Keep hose water and wet grass away from a mower's cutter motor, 50 mm in diameter and 56 mm high, which stands upright on the deck's roof. Round the motor the roof has a collar, 55 mm outside and 9 mm high, with a 55 × 2.5 mm O-ring at its foot. Two bosses for 4.2 mm screws stand 38 mm to either side of the axis and also end 9 mm above the roof. The motor's 5 mm lead leaves upward, 12 mm off the axis toward one of these bosses, through a push-in grommet for a 12 mm hole in a 3.5 mm wall. The lead has to bend away under a ceiling that comes down to about 90 mm above the roof, so height is precious. One per mower, 20,000 a year.

The O-ring can be sealed radially, and that makes the rest easy. The cup's foot has a 59 mm bore, which leaves 2 mm for the 2.5 mm cord and squeezes it by 20 %. The seal does not depend on clamping force, so two screws are enough to hold the cup down.

PP-GF30 takes up next to no water and is stiff enough for the two ears, which are 3.5 mm thick and rest on the bosses at 9 mm. Just above the O-ring the bore closes to about 55 mm and centres the cup on the collar.

The inside is 59 mm high, 3 mm more than the motor. With a 3.5 mm top, which the grommet asks for, the cup stands 62.5 mm tall and leaves about 27 mm under the ceiling for the lead's bend. The walls lean by 1.6° inside and 1.8° outside, and still clear the motor by over 1 mm at the top. The mould opens along the axis without slides, and the sprue sits in the middle of the top.

The model, in build123d:

```python
"""Motor cup. Stands on z = 0, the top of the deck's roof.
GUARD_ROOF, the underside of that roof, and CUP_TOP are heights above the ground with the deck at its highest setting."""

import math
from build123d import *

WALL = 3.5
DRAFT = 1.5
CLEAR = 4.5
CUT = Mode.SUBTRACT
GUARD_ROOF = 85
CUP_D, CUP_TOP, CUP_SCREW, CUP_EAR, CUP_SEAL, CUP_GROMMET = 59, 151, 38, 9, 3.2, (12, 0)


def slope(degrees):
    return math.tan(math.radians(degrees))


def peg(at, d, z0, z1, draft=1.0):
    """A boss or core pin of diameter d at z0 that narrows toward z1."""
    plane = Plane((at[0], at[1], z0), x_dir=(1, 0, 0), z_dir=(0, 0, z1 - z0))
    if not draft:
        return Solid.make_cylinder(d / 2, abs(z1 - z0), plane)
    return Solid.make_cone(d / 2, d / 2 - abs(z1 - z0) * slope(draft), abs(z1 - z0), plane)


high, ear = CUP_TOP - GUARD_ROOF - WALL, CUP_EAR
with BuildPart() as cup:
    with BuildSketch(Plane.XZ):
        r = CUP_D / 2
        lean = (high - ear) * slope(DRAFT)
        Polygon((r + 0.4, 0), (r + 2.3, 0), (r + 2.45, ear), (r + 2.35, ear + WALL), (r + 1.2, ear + WALL + 3), (r + 1.2 - lean, high - 2), (r - 2.3, high),
                (0, high), (0, high - WALL),
                (r - 1.9 - lean, high - WALL), (r - 1.9, ear + 1), (r - 1.8, CUP_SEAL), (r, CUP_SEAL), (r, 0.7), align=None)
    revolve(axis=Axis.Z)
    with BuildSketch(Plane.XY.offset(ear)):
        SlotCenterToCenter(2 * CUP_SCREW, 12)
        Circle(CUP_D / 2, mode=CUT)
        with GridLocations(2 * CUP_SCREW, 0, 2, 1):
            Circle(CLEAR / 2, mode=CUT)
    extrude(amount=WALL)
    add(peg(CUP_GROMMET, 12, high - WALL, high, 0), mode=CUT)

result = cup.part
```
